- Job: back up the thin plastic front bumper of a hotel delivery robot, so that a touch anywhere, corners included, reaches two sprung plungers.
- Datum: robot's centre for x, wheel axle for y (forward here), floor for z.
- Plungers: flat ends at x ±68, y 259, z 62, each with an M4 thread. The bumper's seat lies 3 mm ahead of them, and one screw passes through all.
- Corners: the bumper takes M4 screws from outside at x ±200, z 55, on faces at y 180.
- The bumper's inside lies at y 270.5 in the middle and curves back toward the corners.
- Motion: 5 mm rearward and 2 degrees of yaw. Plunger guides begin at y 228. A floor plate's top is at z 33. Casters sweep 56 mm around x ±135, y 172.
- Load: 170 N on one corner, which the wheels can push at a friction of 0.5.
- Quantity: 3,000 a year.

A push on a corner has to travel 132 mm sideways to the nearer plunger, which calls for a beam that is deep in the direction of the push. I lay 3 mm S235 sheet flat at z 42, so it is up to 30 mm deep and bends edgewise. It is laser-cut, bent and powder coated.

The front edge follows the bumper's inside, 0.7 mm behind it in the middle. The rear edge at y 240 still clears the plunger guides by 7 mm after the full stroke, and the arms curve round the casters.

Four tabs bend up. The middle two are clamped between bumper and plungers. The corner ones carry pressed-in M4 nuts. The slots beside the middle tabs leave 14 mm of depth: 170 N × 120 mm / 98 mm³ = 208 MPa, against a yield of 235. That is the weak spot, and the slots should get no deeper.

CAD program (CadQuery, mm):

```python
"""Bumper beam. It backs the front bumper from corner to corner, and leads a blow into the plungers. Forward is -y in this program."""

import math
import cadquery as cq

SIDES = (1, -1)  # the robot's left, then its right
CORNER_X, CORNER_Z = 200, 55  # a sunk screw at each corner of the bumpers
STEEL = 3
PLUNGER_X = 68
PLUNGER_Z = 62
BUMPER_SEAT = 262
BUMPER_BEAM_Z = 42
CORNER_Y = 180
CORNER_TAB = (CORNER_X - 7, CORNER_X + 7)


def outline(plane, corners):
    """A closed wire on a workplane through corners (x, y) or (x, y, radius)."""
    points = [cq.Vector(*c[:2]) for c in corners]
    bends = []
    for k, corner in enumerate(corners):
        p = points[k]
        come = (p - points[k - 1]).normalized()
        go = (points[(k + 1) % len(points)] - p).normalized()
        r = corner[2] if len(corner) > 2 else 0
        turn = come.getAngle(go)
        back = r * math.tan(turn / 2)
        middle = p + (go - come).normalized() * (r / math.cos(turn / 2) - r)
        bends.append([(v.x, v.y) for v in (p - come * back, middle, p + go * back)] + [r])

    wire = plane.moveTo(*bends[-1][2])
    for start, middle, end, r in bends:
        wire = wire.lineTo(*start)
        if r:
            wire = wire.threePointArc(middle, end)
    return wire.close()


def both_sides(half):
    """The corners of an outline from those of its +x half."""
    return [*half, *((-c[0], *c[1:]) for c in reversed(half))]


def holes(y, points, d, depth=8.0):
    """A pattern of pins to both sides of a front plane, to cut holes with."""
    return cq.Workplane("XZ", origin=(0, y, 0)).pushPoints(points).circle(d / 2).extrude(depth, both=True)


CLINCH = {3: 4.2, 4: 5.4, 5: 6.4}  # the hole for a self-clinching nut or standoff, by its thread

inner, outer, root = PLUNGER_X - 15, PLUNGER_X + 15, 8 - BUMPER_SEAT
half = [(inner, -269.8, 2), (inner, root, 1), (outer, root, 1), (outer, -268.5, 2), (128, -263, 150), (168, -246, 100), (195, -216, 60), (CORNER_TAB[1], -190, 5), (CORNER_TAB[1], -187),
        (CORNER_TAB[0], -187), (CORNER_TAB[0], -193, 8), (184, -215, 20), (157, -240, 50)]

# side profiles (y, z) of the folded tabs, bent to an inside radius of the sheet's thickness
top = BUMPER_BEAM_Z + STEEL
plunger_tab = [
    (-BUMPER_SEAT, PLUNGER_Z + 8),
    (-BUMPER_SEAT, BUMPER_BEAM_Z, 2 * STEEL),
    (root + 2, BUMPER_BEAM_Z),
    (root + 2, top),
    (STEEL - BUMPER_SEAT, top, STEEL),
    (STEEL - BUMPER_SEAT, PLUNGER_Z + 8),
]
corner_tab = [
    (-188, BUMPER_BEAM_Z),
    (STEEL - CORNER_Y, BUMPER_BEAM_Z, 2 * STEEL),
    (STEEL - CORNER_Y, CORNER_Z + 7),
    (-CORNER_Y, CORNER_Z + 7),
    (-CORNER_Y, top, STEEL),
    (-188, top),
]

part = outline(cq.Workplane("XY", origin=(0, 0, BUMPER_BEAM_Z)), both_sides(half)).extrude(STEEL)
for s in SIDES:
    part = part.union(outline(cq.Workplane("YZ", origin=(s * PLUNGER_X - 12, 0, 0)), plunger_tab).extrude(24))
    part = part.union(outline(cq.Workplane("YZ", origin=(s * CORNER_X - 7, 0, 0)), corner_tab).extrude(14))
part = part.cut(holes(-BUMPER_SEAT, [(s * PLUNGER_X, PLUNGER_Z) for s in SIDES], 4.5))
part = part.cut(holes(-CORNER_Y, [(s * CORNER_X, CORNER_Z) for s in SIDES], CLINCH[4]))

result = part
```
